A scanning lidar has to look over a camera that stands in front of it on a robot's top deck. This stand lifts it.

- Lidar: 49 mm across, 60 g. Its base has three M2.5 threads on a 34 mm circle, at 60°, 180° and 300° from straight ahead.
- The beam's centre is 27.5 mm above the lidar's base; allow 3.8 mm above and below it.
- With the camera tilted by 20°, its top edge is 52.5 mm above the deck. The beam must still pass.
- Deck: three M3 positions on a 29 mm circle, at 0°, 120° and 240°, about the same axis.
- Someone will lift the whole robot by the lidar: 28 N. The lidar's axis is 45.5 mm ahead of the robot's middle, where the weight can be taken to act.
- 2,000 a year, without special tooling. Visible, indoors.

Height follows from the beam: 52.5 + 3.8 - 27.5 = 28.8 mm, so the seat is 29 mm above the deck.

One piece of sheet does the job: a round seat with three legs, each folded down and then inward to a foot. At 2,000 a year it is laser cut and bent. DC01 steel, 1.9 mm thick, takes folds with an inner radius equal to its thickness, where hard aluminium could crack. Black paint protects it.

Legs are 7 mm wide. The weight hangs behind the stand, so a level lift presses the front foot on the deck and pulls at the two rear ones. The front foot bears 20.6 mm ahead of the axis, and the rear screws are 7.25 mm behind it: together they take 28 x (45.5 + 20.6) / (20.6 + 7.25) = 66 N, or 33 N each. The foot's screw is 9 mm inboard of the leg, so the 3.8 mm of width left beside its 3.2 mm hole sees 33 x 9 / 2.3 = 129 MPa. DC01 can yield from 140 MPa, so the feet hold, but with little to spare. Notches 2 mm wide beside each leg keep the fold from tearing the seat.

The feet turn inward, so the stand needs hardly more deck than the lidar itself. The lidar's screws lie between the legs, where a driver reaches them from below before the stand goes on the deck. The seat has a 24 mm opening in the middle.

CAD program (FreeCAD, mm):

```python
"""Lidar carrier."""

import math

import FreeCAD as App
import Part
from FreeCAD import Vector

SHEET = 1.9  # stock gauge for 2 mm plate
M25_CLEAR = 2.8
M3_CLOSE = 3.2
CARRIER_H, CARRIER_R, CARRIER_SHIFT = 29, 25.5, -1
LEG_R, LEG_W, LEG_RELIEF = 24.4, 7, 2
LEG_ANGLES = (0, 120, 240)
FOOT_END_R, FOOT_HOLE_R, FOOT_HOLE_D = 10.5, 14.5, M3_CLOSE
LIDAR_PCR = 17
CARRIER_HOLE_D = 24

ORIGIN = Vector(0, 0, 0)
Z_AXIS = Vector(0, 0, 1)


def polar(r, angle):
    return r * math.cos(math.radians(angle)), r * math.sin(math.radians(angle))


LIDAR_SCREWS = [polar(LIDAR_PCR, a + 60) for a in LEG_ANGLES]


def line(a, b):
    return Part.LineSegment(a, b).toShape()


def arc(a, b, c):
    return Part.Arc(a, b, c).toShape()


def leg_notch(z):
    """Clearance around one leg, with a round-ended relief on each side of its bend."""
    bend_x = LEG_R - 2 * SHEET
    relief_x = LEG_R - 2.5 * SHEET
    end_x = bend_x + CARRIER_R
    inner = LEG_W / 2
    middle = (LEG_W + LEG_RELIEF) / 2
    outer = LEG_W / 2 + LEG_RELIEF
    tip_x = relief_x - LEG_RELIEF / 2

    def p(x, y):
        return Vector(x, y, z)

    wire = Part.Wire([
        line(p(bend_x, -inner), p(relief_x, -inner)),
        arc(p(relief_x, -inner), p(tip_x, -middle), p(relief_x, -outer)),
        line(p(relief_x, -outer), p(end_x, -outer)),
        line(p(end_x, -outer), p(end_x, outer)),
        line(p(end_x, outer), p(relief_x, outer)),
        arc(p(relief_x, outer), p(tip_x, middle), p(relief_x, inner)),
        line(p(relief_x, inner), p(bend_x, inner)),
        line(p(bend_x, inner), p(bend_x, -inner)),
    ])
    return Part.Face(wire).extrude(Vector(0, 0, SHEET + 2))


def carrier_top():
    """The lidar's seat, notched where its three legs begin to bend."""
    z = CARRIER_H - SHEET
    top = Part.makeCylinder(CARRIER_R, SHEET, Vector(CARRIER_SHIFT, 0, z))
    notch = leg_notch(z - 1)
    cuts = [notch.rotated(ORIGIN, Z_AXIS, a) for a in LEG_ANGLES]
    cuts.append(Part.makeCylinder(CARRIER_HOLE_D / 2, SHEET + 2, Vector(0, 0, z - 1)))
    for x, y in LIDAR_SCREWS:
        cuts.append(Part.makeCylinder(M25_CLEAR / 2, SHEET + 2, Vector(x, y, z - 1)))
    return top.cut(cuts)


def make_leg():
    """One leg along +X: foot, upright and the bend up to the seat."""
    bend_x = LEG_R - 2 * SHEET
    low_z = 2 * SHEET
    high_z = CARRIER_H - 2 * SHEET
    d_out = 2 * SHEET * math.sqrt(0.5)
    d_in = SHEET * math.sqrt(0.5)

    def p(x, z):
        return Vector(x, -LEG_W / 2, z)

    wire = Part.Wire([
        line(p(FOOT_END_R, 0), p(bend_x, 0)),
        arc(p(bend_x, 0), p(bend_x + d_out, low_z - d_out), p(LEG_R, low_z)),
        line(p(LEG_R, low_z), p(LEG_R, high_z)),
        arc(p(LEG_R, high_z), p(bend_x + d_out, high_z + d_out), p(bend_x, CARRIER_H)),
        line(p(bend_x, CARRIER_H), p(bend_x, CARRIER_H - SHEET)),
        arc(p(bend_x, CARRIER_H - SHEET), p(bend_x + d_in, high_z + d_in), p(LEG_R - SHEET, high_z)),
        line(p(LEG_R - SHEET, high_z), p(LEG_R - SHEET, low_z)),
        arc(p(LEG_R - SHEET, low_z), p(bend_x + d_in, low_z - d_in), p(bend_x, SHEET)),
        line(p(bend_x, SHEET), p(FOOT_END_R, SHEET)),
        line(p(FOOT_END_R, SHEET), p(FOOT_END_R, 0)),
    ])
    leg = Part.Face(wire).extrude(Vector(0, LEG_W, 0))
    return leg.cut(Part.makeCylinder(FOOT_HOLE_D / 2, SHEET + 2, Vector(FOOT_HOLE_R, 0, -1)))


leg = make_leg()
legs = [leg.rotated(ORIGIN, Z_AXIS, a) for a in LEG_ANGLES]
carrier = carrier_top().multiFuse(legs).removeSplitter()

result = carrier
Part.show(result)
```
